- We need the cover for a drone's 5.8 GHz video aerial. It protects three fine wire loops from knocks, dust and damp grass.
- z = 0 is the cover's rim, on the aerial's axis.
- The loops reach radius 15.1 at z = 2.9, and z = 12.8 at radius 10.4. Nothing may touch them.
- A stripped cable end stands on the axis up to z = 5.2.
- An ABS floor disc closes the cover from below: 36 across up to z = 0.6, then tapering to 35.7 at z = 1.3. Three ramps on it reach z = 9.3 within radius 14.8. The two are joined for good.
- The radio signal must pass through with little loss.
- It sits on a thin stem behind the aircraft, so keep it light.
- Yearly need: 5,000.

Metal or carbon would block the signal, so the cover is a plastic shell. ABS takes knocks and welds ultrasonically to the ABS floor, which seals the joint without screws. It is moulded in one shot, parted at the rim and gated there.

The shape follows the loops: wide at the bottom, where they reach furthest out, and narrower on top. It measures 38 across the rim, tapers towards 30.5 and is 14.5 high. With a 1.3 wall the ceiling inside is at 13.2, which clears the highest wire by 0.4. The sloping side also draws from the mould, and a 5 mm radius rounds the shoulder where knocks land.

The floor's seat is cut 1.3 deep into the rim. It leaves a ledge inside for the disc to stop against, and 0.6 of wall outside it. A bead adds 0.3 round that thin part. The ledge is 0.55 wide, and the disc bears on the inner 0.45 of it. Over the middle of that runs a pointed ridge, 0.3 high and 0.35 wide at its foot, for the ultrasonic weld to melt; with a flat ledge the joint may let damp in. The disc starts 0.3 proud of the rim and sinks flush as the ridge melts. It must move freely meanwhile, which a seat of its own width wouldn't allow, so the seat is 0.2 wider across, for 0.1 of play a side. The top has a shallow dish, 17.6 across at its mouth, 14 at its floor and 0.8 deep; the wires there are lower, so it takes nothing from their room.

CAD program (OpenSCAD, mm):

```openscad
// Antenna cap.

$fn = 180;
eps = 0.01;

DOME_D = 38;
DOME_TOP_D = 30.5;
DOME_H = 14.5;
DOME_R = 5;
DISH_D = 14;
DISH = 0.8;
DOME_WALL = 1.3;
FLOOR_D = 36;
RIM_H = 0.6;
BEAD = 0.3;
BEAD_H = 1.5;
SEAT_PLAY = 0.1;  // play a side, so that the floor moves freely while the weld melts the ridge
RIDGE_W = 0.35;
RIDGE_H = 0.3;

FLOOR_EDGE = [[FLOOR_D / 2, -eps], [FLOOR_D / 2, RIM_H], [FLOOR_D / 2 - 0.15, DOME_WALL]];
SEAT_EDGE = [for (p = FLOOR_EDGE) p + [SEAT_PLAY, 0]];
RIDGE_R = (DOME_D / 2 - BEAD - DOME_WALL + FLOOR_EDGE[2][0]) / 2;  // middle of the floor's bearing on the ledge
RIDGE = [
    [RIDGE_R + RIDGE_W / 2, DOME_WALL],
    [RIDGE_R, DOME_WALL - RIDGE_H],
    [RIDGE_R - RIDGE_W / 2, DOME_WALL]
];

function unit(v) = v / norm(v);
function xy(c) = [c[0], c[1]];

// Points of the arc that rounds the corner `at`.
function bend(before, at, after, radius) =
    let (
        a = unit(before - at),
        b = unit(after - at),
        angle = acos(a * b),
        centre = at + unit(a + b) * radius / sin(angle / 2),
        start = at + a * radius / tan(angle / 2),
        sweep = 180 - angle,
        steps = ceil($fn * sweep / 360)
    )
    [for (i = [0 : steps])
        let (t = sweep * i / steps)
        centre + (start - centre) * cos(t) - a * radius * sin(t)];

// A face through corners [x, y] or [x, y, radius].
module outline(corners) {
    n = len(corners);
    polygon([
        for (i = [0 : n - 1])
            let (
                c = corners[i],
                points = len(c) > 2
                    ? bend(xy(corners[(i + n - 1) % n]), xy(c), xy(corners[(i + 1) % n]), c[2])
                    : [c]
            )
            each points
    ]);
}

// Half section of the antenna cap's outside, with the bead round its rim, or of the room that lies `wall` inside it.
module dome(wall) {
    top = DOME_H - wall;
    foot = DOME_D / 2 - BEAD - wall;
    over = wall > 0 ? eps : 0;
    rim = wall > 0
        ? [[foot, -over], [foot, BEAD_H]]
        : [[DOME_D / 2, 0], [DOME_D / 2, BEAD_H, BEAD / 2], [foot, BEAD_H]];
    outline(concat(rim, [
        [DOME_TOP_D / 2 - wall * 0.8, top, DOME_R - wall],
        [DISH_D / 2 + 1.8, top, 2],
        [DISH_D / 2, top - DISH, 1],
        [-over, top - DISH],
        [-over, -over]
    ]));
}

rotate_extrude()
    difference() {
        dome(0);
        dome(DOME_WALL);
        // seat of the floor; leaves the weld's ridge standing
        polygon(concat([[-eps, -eps]], SEAT_EDGE, RIDGE, [[-eps, DOME_WALL]]));
    }
```
